The forearm's roll axis is driven by a belt on a hollow shaft. We need the large pulley: 50 teeth, HTD 5M, for a belt 12 mm wide. The small pulley has flanges and guides the belt.

Datum is the shaft's end face, positive toward the bearing.
- The shaft is 54.99 mm outside and 44 inside. It has six M3 threads in its end, on a 49.6 mm circle.
- A 55 × 72 × 9 ball bearing sits on it from 22 to 31, against a shoulder. Its inner ring must be clamped by the pulley.
- The belt's middle runs at −1.
- The case's cover is at −22.7.
- A 42 mm tube passes through the middle and turns at another speed.

Peak torque is 4.4 N m, speed 1,330 rpm. Dry, closed case. Yearly need 300.

At 4.4 N m on a 40 mm radius the belt pulls with only 110 N, so aluminium is strong enough and keeps the fast shaft's inertia low. The pulley is turned from thick tube, since most of its middle is open.

The toothed rim is 14 mm wide, 1 mm more than the belt on each side, and has no flanges. As it is also the largest diameter, 78.4 mm, the grooves can be milled straight through. Their mouths are rounded to R0.5 so that they don't cut the roots of the belt's teeth.

A sleeve of 55.02 bore and 61 outside slides over the shaft and reaches the bearing's inner ring. The web behind it stops 0.1 mm short of the shaft's end, so the six M3 screws clamp the ring and not the shaft. The 44 mm bore clears the tube by 1 mm all round.

CAD program (build123d, mm):

```python
"""J4 pulley, for the forearm's roll axis. It lies along x: the shaft's end face is at x = 72, and +x points toward the bearing."""

import math
from typing import NamedTuple
from build123d import *

LEAD_IN = 0.5  # chamfer of seats and spigots
PITCH = {3: 0.5, 4: 0.7, 5: 0.8, 6: 1, 8: 1.25, 10: 1.5, 12: 1.75, 14: 2}
CLEARANCE = {3: 3.4, 4: 4.5, 5: 5.5, 6: 6.6, 8: 9, 10: 11, 14: 15.5}
COUNTERBORE = {3: 6, 4: 8, 5: 10, 6: 11, 8: 15, 10: 18, 14: 24}
ADD = Mode.ADD
CUT = Mode.SUBTRACT


def spot(axis, level, p=(0, 0)):
    return Vector({"X": (level, p[0], p[1]), "Y": (p[0], level, p[1]), "Z": (p[0], p[1], level)}[axis])


def plane(axis, level):
    return {"X": Plane.YZ.offset(level), "Y": Plane.XZ.offset(-level), "Z": Plane.XY.offset(level)}[axis]


def seat(axis, level, way=1, p=(0, 0), turn=0):
    """Where a piece stands whose own z points that way along the axis."""
    return Plane(spot(axis, level, p), spot(axis, 0, (1, 0)), spot(axis, way)).location * Rot(0, 0, turn)


def across(axis, v):
    """A point's level on the axis, and its two coordinates across it."""
    x, y, z = (round(c, 3) for c in v)
    return {"X": (x, (y, z)), "Y": (y, (x, z)), "Z": (z, (x, y))}[axis]


def polar(r, angle, centre=(0, 0)):
    return centre[0] + r * math.cos(math.radians(angle)), centre[1] + r * math.sin(math.radians(angle))


def bolt_circle(d, count, start=0, centre=(0, 0)):
    return tuple(polar(d / 2, start + k * 360 / count, centre) for k in range(count))


def oblong(u0, u1, v0, v1, r=0):
    return [(u0, v0, r), (u1, v0, r), (u1, v1, r), (u0, v1, r)]


def bends(corners):
    """Each corner with its radius, the headings into and out of it, and the angle that it turns to the left."""
    points = [Vector(c[0], c[1]) for c in corners]
    for k, p in enumerate(points):
        a, b = (p - points[k - 1]).normalized(), (points[(k + 1) % len(points)] - p).normalized()
        yield p, corners[k][2] if len(corners[k]) > 2 else 0, a, b, math.atan2(a.cross(b).Z, a.dot(b))


def inset(corners, t, least=1):
    """The outline moved inward by t; no round corner ends up tighter than least."""
    hand, out = math.copysign(1, sum(b[4] for b in bends(corners))), []
    for p, r, a, b, turn in bends(corners):
        q = p + Vector(-(a + b).Y, (a + b).X) * (hand * t / (1 + a.dot(b)))
        out.append((q.X, q.Y, r and max(r - t * hand * math.copysign(1, turn), least)))
    return out


def strokes(corners):
    """The outline as lines (start, end) and arcs (start, middle, end)."""
    arcs = []
    for p, r, a, b, turn in bends(corners):
        reach = r * math.tan(abs(turn) / 2)
        arcs.append([p - a * reach, p + (b - a).normalized() * (r / math.cos(turn / 2) - r) if r else p, p + b * reach])
    out = []
    for this, following in zip(arcs, arcs[1:] + arcs[:1]):
        if (following[0] - this[2]).length < 1e-4:
            this[2] = following[0]
        out += [tuple(this)] * ((this[2] - this[0]).length > 1e-4) + [(this[2], following[0])] * (this[2] is not following[0])
    return out


def outline_face(corners):
    return Face(Wire([Edge.make_line(*s) if len(s) == 2 else Edge.make_three_point_arc(*s) for s in strokes(corners)]))


def sketch(axis, level, corners):
    return plane(axis, level) * outline_face(corners)


def prism(axis, corners, a, b, draft=0, mode=ADD, edge=0):
    """An outline extruded from level a to level b; with draft it narrows on the way, and edge rounds its far end."""
    along = spot(axis, b - a).normalized()
    if edge:
        with BuildPart(mode=Mode.PRIVATE) as p:
            prism(axis, corners, a, b, draft)
            fillet(p.faces().sort_by(Axis((0, 0, 0), along))[-1].edges(), edge)
        return add(p.part, mode=mode)
    if draft:
        top = inset(corners, abs(b - a) * math.tan(math.radians(draft)))
        return loft([sketch(axis, a, corners), sketch(axis, b, top)], ruled=True, mode=mode)
    return extrude(sketch(axis, a, corners), abs(b - a), dir=along, mode=mode)


def turned(axis, profile, centre=(0, 0), mode=ADD):
    """A profile of (diameter, level) or (diameter, level, radius) revolved about the axis."""
    corners = [(c[0] / 2, *c[1:]) for c, following in zip(profile, profile[1:] + profile[:1]) if math.dist(c[:2], following[:2]) > 1e-6]
    origin, outward, along = spot(axis, 0, centre), spot(axis, 0, (1, 0)), spot(axis, 1)
    return revolve(Plane(origin, outward, outward.cross(along)) * outline_face(corners), Axis(origin, along), mode=mode)


def block(x0, x1, y0, y1, z0, z1, r=0, mode=ADD):
    return prism("Z", oblong(x0, x1, y0, y1, r), z0, z1, mode=mode)


def steps(start, *lands, inside=False, edge=LEAD_IN):
    """One side of a turned profile: lands (diameter, end level) from the start level on, their free edges chamfered."""
    out, level, side = [], start, -1 if inside else 1
    for k, (d, end) in enumerate(lands):
        way = math.copysign(edge, end - level)
        drop = [side * (d - lands[j][0]) if 0 <= j < len(lands) else math.inf for j in (k - 1, k + 1)]
        foot = [d - side * (2 * edge if h > 2 * edge + 0.9 else h) for h in drop]  # a low step is all lead-in
        out += [(foot[0], level), (d, level + way)] if drop[0] > 0 else [(d, level)]
        out += [(d, end - way), (foot[1], end)] if drop[1] > 0 else [(d, end)]
        level = end
    return out


class Round(NamedTuple):
    """A turned piece: its outside and its bore, both as (diameter, level) with the level rising."""
    axis: str
    outside: list
    bore: list = None

    def revolve(self):
        turned(self.axis, self.outside + (self.bore or [(0, self.outside[0][1]), (0, self.outside[-1][1])])[::-1])


class Holes(NamedTuple):
    """Holes from a level, that way along the axis. kind: drill, flat (a counterbore), ream, or tap (to the depth of thread)."""
    axis: str
    points: list
    level: float
    way: int
    d: float
    depth: float
    kind: str = "drill"
    thread: float = 0
    pitch: float = 0

    @property
    def drill(self):
        return round(self.d - self.pitch + 0.01, 1) if self.kind == "tap" else self.d - 0.2 if self.kind == "ream" else self.d

    def threads(self):
        return [{"male": False, "d": self.d, "pitch": self.pitch, "from": list(spot(self.axis, self.level, p)),
                 "to": list(spot(self.axis, self.level + self.way * self.thread, p))} for p in self.points]


def tapped(axis, points, level, way, size, thread, pitch=None, depth=None):
    pitch = pitch or PITCH[size]
    return Holes(axis, points, level, way, size, depth or thread + 2 * pitch, "tap", thread, pitch)


def drill(*groups):
    for h in groups:
        point = 0 if h.kind == "flat" else h.drill / 2 / math.tan(math.radians(59))
        sized = [(h.d, 0), (h.d, h.thread), (h.drill, h.thread)] if h.thread else [(h.d, 0)]
        tool = turned("Z", [(0, 0), *sized, (h.drill, h.depth), (0, h.depth + point)], mode=Mode.PRIVATE)
        add([seat(h.axis, h.level, h.way, p) * tool for p in h.points], mode=CUT)


class Bolts(NamedTuple):
    """A set of screws: their heads bear at one level, and the tapped piece begins at another."""
    axis: str
    points: list
    head: float
    face: float
    size: int
    length: int
    kind: str = "ISO4762"

    @property
    def way(self):
        return 1 if self.face > self.head else -1

    def clear(self, above=0):
        return Holes(self.axis, self.points, self.head - self.way * above, self.way, CLEARANCE[self.size], abs(self.face - self.head) + above + 0.5)

    def sunk(self, depth):
        return Holes(self.axis, self.points, self.head - self.way * depth, self.way, COUNTERBORE[self.size], depth, "flat")

    def tap(self):
        thread = math.ceil(self.length - abs(self.face - self.head) + 1.5 * PITCH[self.size])
        return tapped(self.axis, self.points, self.face, self.way, self.size, thread)

    def through(self, wall):
        return tapped(self.axis, self.points, self.face, self.way, self.size, wall + 2 * PITCH[self.size])

    def moved(self, place):
        """The same screws as seen from the link in which their piece stands at that place."""
        at = lambda level, p=(0, 0): (place * Pos(spot(self.axis, level, p))).position
        axis = max("XYZ", key=lambda a: abs(across(a, at(1) - at(0))[0]))
        return self._replace(axis=axis, points=[across(axis, at(0, p))[1] for p in self.points], head=across(axis, at(self.head))[0], face=across(axis, at(self.face))[0])

    def places(self):
        return [seat(self.axis, self.head, -self.way, p) for p in self.points]


def key_top(shaft, key):
    return shaft / 2 + 0.4 * key


def keyway(shaft, key, a, b):
    """DIN 6885 keyway in a hub."""
    block(0, key_top(shaft, key) + 0.2, -key / 2, key / 2, a, b, mode=CUT)


J4_BORE = 44
B6811 = (55, 72, 9)
BELT_PITCH = 5
PITCH_LINE = 0.57
GROOVE = 3.2
GROOVE_DEPTH = 2.2
GROOVE_TIP = 0.5  # radius at a groove's mouth, on which the root of the belt's tooth lies


def tip(teeth):
    return round(teeth * BELT_PITCH / math.pi - 2 * PITCH_LINE, 2)


class Belt(NamedTuple):
    small: int
    large: int
    length: int
    width: int

    @property
    def centres(self):
        straight = self.length - BELT_PITCH * (self.small + self.large) / 2
        step = (self.large - self.small) * BELT_PITCH / math.pi / 2
        return round((straight + math.sqrt(straight ** 2 - 8 * step ** 2)) / 4, 1)


J4_BELT = Belt(22, 50, 440, 12)


class Pulley(NamedTuple):
    teeth: int
    blank: Round
    band: tuple  # levels between which the teeth run; the second is the open end
    key: tuple = None  # shaft, key


def make_pulley(pulley, *holes):
    axis, r = pulley.blank.axis, tip(pulley.teeth) / 2
    with BuildSketch() as toothed:
        Circle(r)
        with PolarLocations(r - GROOVE_DEPTH + GROOVE / 2, pulley.teeth):
            Circle(GROOVE / 2, mode=CUT)
        fillet(toothed.vertices(), GROOVE_TIP)
    with BuildPart() as p:
        pulley.blank.revolve()
        with BuildSketch(plane(axis, pulley.band[0])):
            Circle(r + 1)
            add(toothed.sketch, mode=CUT)
        extrude(amount=abs(pulley.band[1] - pulley.band[0]), dir=spot(axis, pulley.band[1] - pulley.band[0]).normalized(), mode=CUT)
        if pulley.key:
            keyway(*pulley.key, pulley.blank.bore[0][1], pulley.blank.bore[-1][1])
        drill(*holes)
    return p.part


CASE_FLOOR = 94
J4_SHAFT_END = 72
J4_PULLEY_BOLTS = Bolts("X", bolt_circle(49.6, 6), 64, J4_SHAFT_END, 3, 14)
J4_PULLEY = Pulley(J4_BELT.large, Round("X", steps(J4_PULLEY_BOLTS.head, (tip(J4_BELT.large), 78), (61, CASE_FLOOR), edge=0.3),
                                        steps(J4_PULLEY_BOLTS.head, (J4_BORE, J4_SHAFT_END - 0.1), (B6811[0] + 0.02, CASE_FLOOR), inside=True, edge=0.3)), (78.5, J4_PULLEY_BOLTS.head))

result = make_pulley(J4_PULLEY, J4_PULLEY_BOLTS.clear())
```
